A slurry pump hangs behind the rear skirt of a folded 4 mm sheet hood, and two of these parts inside the hood must stop the skirt from bending away from the top. Pump and hose weigh 52 kg, 83 mm behind the skirt, and the hose drags back with 500 N at 430 mm above the hood's top, so each part sees about 130 N m. Inside, the hood is 162 mm from skirt to front lip with 5 mm bends. A strainer fills the space from 57 mm below the top, and a turning auger lies in front of it. The yearly need is 80.

The moment turns the corner between skirt and top, so the metal belongs in that corner. The part is a flat gusset, laser-cut from 6 mm 304 and welded to skirt, top and front lip.

Down the skirt it reaches 54 mm, which leaves 3 mm above the strainer. Along the top it is 28 mm deep right to the front lip, so the load spreads over the whole hood and doesn't end in the middle of a sheet. A slope with a 40 mm radius joins the two depths.

At 28 mm deep, the plate alone would see 130,000 / (6 × 28² / 6) = 166 MPa. The hood's sheet, welded on as a flange, brings that down. The two upper corners are rounded at 5.5 mm to clear the hood's bends.

CAD program (CadQuery, mm):

```python
"""Hood former. Ties the skirt, which carries the pump, to the hood's top; it ends above the strainer.
z is measured up from the floor, with the hood's top at 250; x runs forward, with the skirt's rear face at 245."""

import cadquery as cq

THIN = 3
SHEET = 4
STOUT = 5
PLATE = 6
BEND_R = {THIN: 4, SHEET: 5, STOUT: 6.5, PLATE: 9}  # inside radius for each thickness
HOOD_X = (245, 415)
HOOD_Z = 250
FORMER_Z = 192
FORMER_W = 28


def extruded_outline(plane, points, thickness):
    """A polygon, extruded to both sides of the plane; a point with a third number is rounded to that radius."""
    workplane = cq.Workplane(plane)
    body = workplane.polyline([p[:2] for p in points]).close().extrude(thickness / 2, both=True)
    for x, y, radius in (p for p in points if len(p) == 3):
        corner = workplane.plane.toWorldCoords((x, y))
        body = body.edges(cq.selectors.NearestToPointSelector(corner.toTuple())).fillet(radius)
    return body


HOOD_REAR, HOOD_FRONT, HOOD_TOP = HOOD_X[0] + SHEET, HOOD_X[1] - SHEET, HOOD_Z - SHEET  # inner faces
HOOD_CORNERS = [(x, HOOD_TOP, BEND_R[SHEET] + 0.5) for x in (HOOD_FRONT, HOOD_REAR)]

under = HOOD_TOP - FORMER_W
former = extruded_outline(
    "XZ",
    [
        (HOOD_REAR, FORMER_Z),
        (HOOD_REAR + FORMER_W, FORMER_Z, 6),
        (HOOD_REAR + 3 * FORMER_W, under, 40),
        (HOOD_FRONT, under),
        *HOOD_CORNERS,
    ],
    PLATE,
)

result = former
```
